This is the body that turns on a robot's vertical axis and carries its shoulder. Heights count from its underside. There a reducer enters: pilot 199 mm, fourteen M10 on 233 mm. A bearing of 80 × 100 × 10 mm starts 68 mm up, with a 60 × 80 × 8 mm shaft seal above it. An upright motor stands 94 mm up and 110 mm off the axis, and its pinion meets a gear round the axis. The level shoulder axis lies 248 mm up and 170 mm forward. Its reducer (pilot 186 mm, sixteen M10 on 204 mm) seats 61 mm to one side, its motor 45 mm to the other. Both motors have 110 mm pilots and four M8 on 145 mm. Stop pins of 25 mm stand 170 mm from the vertical axis and, two of them, 135 mm from the shoulder's. A 10 mm gauge pin sets each axis to zero, in a reamed hole 157 mm behind the vertical axis and, with the arm upright, in one 128 mm above the shoulder's. Two M6 screws, 120 and 156 mm up and 72 mm forward, hold a harness guard on the shoulder reducer's side. Peak torques are 2,200 N m about the vertical axis and 3,000 N m at the shoulder. All gears run in grease, filled through M10 × 1 plugs; 400 a year.

One casting has to hold two gear rooms, and two axes square to each other, under 3,000 N m. Ductile iron gives the stiffness, and stands the knocks at the stop pins. Sand casting with cores forms the closed rooms, and 400 a year pays for the pattern.

A round drum covers the lower reducer and its gears. A column rises from it to a ring round the shoulder reducer. Pockets from both sides lighten the column and leave an 18 mm web between its edges.

The shoulder's two pilots share one axis, since the motor's pinion runs inside the reducer. The wall under that motor is 24 mm thick: its screw holes end about 20 mm deep, so grease cannot leak along the threads.

The bearing's seat is 11 mm deep for a 10 mm ring, so the ring floats and does not fight the reducer's own bearing. Each stop pin has a bored seat 40 mm deep with a thread in its floor.

The model, in CadQuery:

```python
"""Turret. z counts from the floor under the robot, so the underside lies at z = 256. J1 is the vertical axis, J2 the shoulder's."""

import math
import cadquery as cq

SHOULDER_X, SHOULDER_Z = 170, 504  # J2 ahead of J1 and above the floor
STOCK = 3  # machining allowance on castings
DRAFT, BLEND = 1.5, 4  # degrees, and the radius in a casting's inside corners
LEAD_IN = 0.5  # chamfer on bores and spigots
ZERO_PIN = 10
PITCH = {3: 0.5, 4: 0.7, 5: 0.8, 6: 1, 8: 1.25, 10: 1.5, 12: 1.75}
DRILL_POINT = 140
WAYS = {"+Y": (0, 1, 0), "-Y": (0, -1, 0), "+Z": (0, 0, 1), "-Z": (0, 0, -1)}


def on(way, point=(0, 0, 0)):
    """The plane through point that looks toward way, which is the name of an axis."""
    return cq.Plane(origin=point, xDir=(1, 0, 0), normal=WAYS[way])


def circle(way, centre, pcd, count, start=0):
    """The points of a bolt circle."""
    angles = [math.radians(start + 360 * k / count) for k in range(count)]
    return [on(way, centre).toWorldCoords((pcd / 2 * math.cos(a), pcd / 2 * math.sin(a))).toTuple() for a in angles]


def corners_of(x0, x1, y0, y1, r):
    """A rounded rectangle, as circles for outline."""
    return [(x0 + r, y0 + r, r), (x1 - r, y0 + r, r), (x1 - r, y1 - r, r), (x0 + r, y1 - r, r)]


def tangents(circles):
    """Start, middle and end of the arc on each circle (x, y, r) of an anticlockwise outline; r < 0 is a hollow corner."""
    normals = [math.atan2(b[1] - a[1], b[0] - a[0]) - math.acos((a[2] - b[2]) / math.dist(a[:2], b[:2])) for a, b in zip(circles, circles[1:] + circles[:1])]
    arcs = []
    for k, (x, y, r) in enumerate(circles):
        sweep = (normals[k] - normals[k - 1]) % math.tau - math.tau * (r < 0)
        arcs.append([(x + r * math.cos(a), y + r * math.sin(a)) for a in (normals[k - 1], normals[k - 1] + sweep / 2, normals[k])])
    return arcs


def outline(circles):
    """The closed wire of arcs on those circles and the tangents between them."""
    arcs = tangents(circles)
    profile = cq.Workplane("XY").moveTo(*arcs[0][0]).threePointArc(arcs[0][1], arcs[0][2])
    for start, middle, end in arcs[1:]:
        profile = profile.lineTo(*start).threePointArc(middle, end)
    return profile.close()


def boss(circles, y, height, edge=0, draft=DRAFT):
    """A cast boss on the side view at that y, drafted, with a round top edge; it rises toward -y, or toward +y if height is negative."""
    part = outline(circles).extrude(abs(height), taper=draft)
    if edge:
        part = part.faces(">Z").edges().fillet(edge)
    if height < 0:
        part = part.mirror("XY")
    return part.rotate((0, 0, 0), (1, 0, 0), 90).translate((0, y, 0))


def cushion(circles, near, far, edge, draft=DRAFT):
    """A cast body from y = -near to far, drafted both ways from its parting at y = 0."""
    return boss(circles, 0, near, edge, draft).union(boss(circles, 0, -far, edge, draft))


def section(profile):
    """Half a round piece, from corners (r, z) or (r, z, radius)."""
    face = cq.Face.makeFromWires(cq.Wire.makePolygon([cq.Vector(p[0], 0, p[1]) for p in profile], close=True))
    for p in profile:
        if len(p) > 2:
            face = face.fillet2D(p[2], [min(face.Vertices(), key=lambda v: math.dist((v.X, v.Z), p[:2]))])
    return face


def round_body(profile, plane=cq.Plane.named("XY")):
    body = cq.Workplane("XZ").add(section(profile)).revolve(360, (0, 0, 0), (0, 1, 0))
    return cq.Workplane(obj=body.val().moved(cq.Location(plane)))


def flat(way, at, size, stock=12):
    """A milled face: all stock over it goes, within size."""
    block = cq.Workplane("XY").box(*size, stock, centered=(True, True, False))
    return cq.Workplane(obj=block.val().moved(cq.Location(on(way, at))))


def seat(way, at, d, depth, lead=LEAD_IN):
    """A round recess or bore in a face that looks toward way."""
    r = d / 2
    mouth = [(r, -lead), (r + lead, 0)] if lead else [(r, 0)]
    return round_body([(0, -depth), (r, -depth), *mouth, (0, 0)], on(way, at))


def holes(way, at, d, depth, thread=0, pitch=0):
    """Holes in a face that looks toward way, tapped as deep as thread."""
    r = d / 2
    core = r - pitch / 2
    wall = [(core, -thread), (r, -thread)] if thread else []
    drill = round_body([(0, -depth - core / math.tan(math.radians(DRILL_POINT / 2))), (core, -depth), *wall, (r, 0), (0, 0)]).val()
    return cq.Workplane(obj=cq.Compound.makeCompound([drill.moved(cq.Location(on(way, p))) for p in at]))


def tapped(way, at, d, thread, pitch=0):
    pitch = pitch or PITCH[d]
    return holes(way, at, d, thread + math.ceil(3 * pitch), thread, pitch)


def reamed(way, at, d, depth):
    return holes(way, [at], d, depth)


def machine(part, *features):
    """Cuts flats, seats and holes into the part."""
    for feature in features:
        part = part.cut(feature)
    return part


class Gear:
    def __init__(self, module, teeth):
        self.pitch_d = module * teeth


class Servo:
    """The mounting face of an AC servo motor."""

    def __init__(self, pilot, spigot, pcd, screw):
        self.pilot = pilot
        self.spigot = spigot
        self.pcd = pcd
        self.screw = screw


J1_MOTOR = Servo(pilot=110, spigot=6, pcd=145, screw=8)
J2_MOTOR = J1_MOTOR


class Reducer:
    """The mounting face of a reducer with its own output bearing."""

    def __init__(self, pcd, count, screw, pilot, depth, out):
        self.pcd = pcd
        self.count = count
        self.screw = screw
        self.pilot = pilot
        self.depth = depth
        self.out = out  # output face


J1_REDUCER = Reducer(pcd=233, count=14, screw=10, pilot=199, depth=16, out=56)
J2_REDUCER = Reducer(pcd=204, count=16, screw=10, pilot=186, depth=18, out=44)
CENTRE_BEARING = (80, 100, 10)
J1_SEAL = (60, 80, 8)
STOP_PIN_D = 25
STOP_PIN_SEAT = 40
STOP_PIN_SCREW = 8
PLUG_D = 10
PLUG_PITCH = 1


def case_circle(unit, way, centre):
    return circle(way, centre, unit.pcd, unit.count)


def motor_circle(motor, way, centre):
    return circle(way, centre, motor.pcd, 4, 45)


def grease_ports(way, at, wall):
    return tapped(way, at, PLUG_D, wall + 2, PLUG_PITCH)


def stop_pin_seats(name, way, at):
    """The bored seats of stop pins, with a thread in each floor."""
    floors = [(cq.Vector(*p) - cq.Vector(*WAYS[way]) * STOP_PIN_SEAT).toTuple() for p in at]
    return {f"{name} seat {k}": seat(way, p, STOP_PIN_D, STOP_PIN_SEAT) for k, p in enumerate(at, 1)} | {f"{name} screws": tapped(way, floors, STOP_PIN_SCREW, 24)}


BASE_SEAT = 200
J1_STOP_R = 170
J1_ZERO_R = 157
TURRET_SEAT, DECK = BASE_SEAT + J1_REDUCER.out, 350
J1_GEAR, J1_PINION = Gear(2, 88), Gear(2, 22)
J1_MOTOR_ANGLE = 100
J1_CASE_TURN = 180 / J1_REDUCER.count - J1_MOTOR_ANGLE  # two case screws straddle the pinion's well
PINION_WELL = [(0, 279), (11, 279, 3), (12, 288, 3), (32, 288, 6), (36, 312), (46, 332), (46, 375), (0, 375)]  # 6 of iron stay over those screws' holes
J1_CENTRES = (J1_GEAR.pitch_d + J1_PINION.pitch_d) / 2
J1_MOTOR_AT = (J1_CENTRES * math.cos(math.radians(J1_MOTOR_ANGLE)), J1_CENTRES * math.sin(math.radians(J1_MOTOR_ANGLE)), DECK)
CENTRE_BEARING_Z = 324
J2_SEAT, J2_MOTOR_Y = -61, 45  # the two faces of the shoulder
J2_MOTOR_WALL = 24  # keeps the motor's screws out of the grease
DRUM = [(0, TURRET_SEAT - 9), (132, TURRET_SEAT - 9), (132, 284, 5), (110, 288, 8), (108, 336, 14), (0, 342)]
GEAR_ROOM = [(0, 235), (95, 235), (95, 324, 8), (64, 328, 2), (60, CENTRE_BEARING_Z - STOCK), (36, CENTRE_BEARING_Z - STOCK), (36, 333), (33, 335), (33, 375), (0, 375)]
COLUMN = [(160, 268, 18), (184, 268, 18), (250, 360, -50), (SHOULDER_X, SHOULDER_Z, 96), (76, 300, 20)]
SHOULDER_RING = [(0, J2_SEAT - STOCK), (111, J2_SEAT - STOCK), (112.5, 0), (99, J2_MOTOR_Y - 8, 8), (92, J2_MOTOR_Y + STOCK), (0, J2_MOTOR_Y + STOCK)]
SHOULDER_ROOM = [(0, -85), (89, -85), (89, J2_SEAT + 27), (98, J2_SEAT + 34, 5), (98, 0), (88, J2_MOTOR_Y - J2_MOTOR_WALL, 6), (51, J2_MOTOR_Y - J2_MOTOR_WALL), (51, 70), (0, 70)]
COLUMN_POCKET = [(124, 312, 10), (160, 312, 10), (160, 335, 10), (140, 376, 10), (102, 392, 10), (102, 358, 10)]
DECK_PAD = [(-46, 288, 22), (8, 288, 22), (62, 298, -28), (46, 335, 6), (46, DECK + 2, 6), (-86, DECK + 2, 6), (-86, 335, 6), (-100, 298, -28)]  # carries the J1 motor over its pinion
J2_STOP_R, J2_STOP_ANGLES = 135, (-107, 180)  # stop pins, from upright
J2_ZERO_R = 128  # the lower arm is mastered upright
J2_STOPS = [(SHOULDER_X + J2_STOP_R * math.sin(math.radians(a)), J2_SEAT, SHOULDER_Z + J2_STOP_R * math.cos(math.radians(a))) for a in J2_STOP_ANGLES]
GUARD_POINTS = [(72, 412), (72, 376)]
J1_CASE_POINTS = circle("-Z", (0, 0, TURRET_SEAT), J1_REDUCER.pcd, J1_REDUCER.count, J1_CASE_TURN)
TURRET = {
    "underside": flat("-Z", (0, 0, TURRET_SEAT), (420, 280), 20),
    "case pilot": seat("-Z", (0, 0, TURRET_SEAT), J1_REDUCER.pilot, J1_REDUCER.depth + 1, 1),
    "bearing face": seat("-Z", (0, 0, CENTRE_BEARING_Z - STOCK - 1), 132, STOCK + 1, 0),
    "bearing seat": seat("-Z", (0, 0, CENTRE_BEARING_Z), CENTRE_BEARING[1], CENTRE_BEARING[2] + 1, 1),  # the outer ring floats 1 under the floor
    "seal seat": seat("-Z", (0, 0, CENTRE_BEARING_Z + CENTRE_BEARING[2] + 1), J1_SEAL[1], J1_SEAL[2] + 0.5),
    "case screws": tapped("-Z", [p for p in J1_CASE_POINTS if p[1] > -60], J1_REDUCER.screw, 19),
    "open case screws": tapped("-Z", [p for p in J1_CASE_POINTS if p[1] < -60], J1_REDUCER.screw, 35),
    **stop_pin_seats("J1 stop", "-Z", [(J1_STOP_R, 0, TURRET_SEAT)]),
    "J1 zero hole": reamed("-Z", (-J1_ZERO_R, 0, TURRET_SEAT), ZERO_PIN, 23),
    "deck": flat("+Z", (-45, 60, DECK), (116, 280)),
    "motor pad": flat("+Z", (21.5, 117, DECK), (63, 166)),
    "end of the pad": seat("+Z", (21.5, 34, DECK + 12), 63, 12, 0),  # round
    "J1 motor pilot": seat("+Z", J1_MOTOR_AT, J1_MOTOR.pilot, J1_MOTOR.spigot + 1),
    "J1 motor screws": tapped("+Z", motor_circle(J1_MOTOR, "+Z", J1_MOTOR_AT), J1_MOTOR.screw, 15),
    "J1 grease": grease_ports("+Z", [(-68, 10, DECK), (-58, -42, DECK)], 24),
    "J2 face": flat("-Y", (SHOULDER_X, J2_SEAT, SHOULDER_Z), (330, 326)),
    "J2 pilot": seat("-Y", (SHOULDER_X, J2_SEAT, SHOULDER_Z), J2_REDUCER.pilot, J2_REDUCER.depth + 1, 1),
    "J2 case screws": tapped("-Y", case_circle(J2_REDUCER, "-Y", (SHOULDER_X, J2_SEAT, SHOULDER_Z)), J2_REDUCER.screw, 19),
    **stop_pin_seats("J2 stop", "-Y", J2_STOPS),
    "J2 zero hole": reamed("-Y", (SHOULDER_X, J2_SEAT, SHOULDER_Z + J2_ZERO_R), ZERO_PIN, 3 - J2_SEAT),
    "guard screws": tapped("-Y", [(x, J2_SEAT, z) for x, z in GUARD_POINTS], 6, 12),
    "J2 motor face": flat("+Y", (SHOULDER_X, J2_MOTOR_Y, SHOULDER_Z), (200, 200)),
    "J2 motor pilot": seat("+Y", (SHOULDER_X, J2_MOTOR_Y, SHOULDER_Z), J2_MOTOR.pilot, J2_MOTOR_WALL + 2),
    "J2 motor screws": tapped("+Y", motor_circle(J2_MOTOR, "+Y", (SHOULDER_X, J2_MOTOR_Y, SHOULDER_Z)), J2_MOTOR.screw, 15),
    "J2 grease": grease_ports("+Y", circle("+Y", (SHOULDER_X, J2_MOTOR_Y, SHOULDER_Z), 152, 2, 90), J2_MOTOR_WALL + 1),
}


def blend(skin, shape, radius=BLEND):
    """Adds a shape to the skin, with a fillet where they meet."""
    old = cq.Compound.makeCompound(skin.edges().vals() + shape.edges().vals())

    def is_new(edge):
        return cq.Vertex.makeVertex(*edge.positionAt(0.5).toTuple()).distance(old) > 1e-4

    return skin.union(shape).edges().filter(is_new).fillet(radius)


def drafted(x0, x1, z0, z1):
    """A block whose four sides slope from the parting at y = 0: it gives flat ends their draft."""
    return cushion(corners_of(x0, x1, z0, z1, 8), 150, 150, 0)


def turret_skin():
    skin = round_body(DRUM).intersect(drafted(-150, 150, TURRET_SEAT - STOCK - 3, DECK))
    skin = blend(skin, cushion(COLUMN, -J2_SEAT - 6, J2_MOTOR_Y - 6, 8))
    skin = skin.cut(boss(COLUMN_POCKET, -62, -50, 5, 3)).cut(boss(COLUMN_POCKET, 46, 40, 5, 3))
    skin = skin.union(round_body(SHOULDER_RING, on("+Y", (SHOULDER_X, 0, SHOULDER_Z))))
    for u, _, v in J2_STOPS:
        skin = skin.union(boss([(u, v, STOP_PIN_D), ((u + SHOULDER_X) / 2, (v + SHOULDER_Z) / 2, 34)], 0, STOCK - J2_SEAT))
    skin = skin.union(boss([(SHOULDER_X, SHOULDER_Z + J2_ZERO_R, 11), (SHOULDER_X, SHOULDER_Z + 90, 18)], 0, STOCK - J2_SEAT))
    skin = skin.union(cushion(corners_of(-J1_ZERO_R - 11, -120, TURRET_SEAT - STOCK, TURRET_SEAT + 20, 4), 13, 13, 2))
    skin = skin.union(boss([(*GUARD_POINTS[1], 13), (*GUARD_POINTS[0], 13)], 0, STOCK - J2_SEAT))
    return blend(skin, boss(DECK_PAD, 0, 58, 3).union(boss(DECK_PAD, 0, -(J1_MOTOR_AT[1] + 70), 0.5, 1)), 3)


def turret_room():
    x, y, _ = J1_MOTOR_AT
    return (
        round_body(GEAR_ROOM)
        .union(round_body(PINION_WELL, on("+Z", (x, y, 0))))
        .union(round_body(SHOULDER_ROOM, on("+Y", (SHOULDER_X, 0, SHOULDER_Z))))
    )


result = machine(turret_skin().cut(turret_room()), *TURRET.values())
```
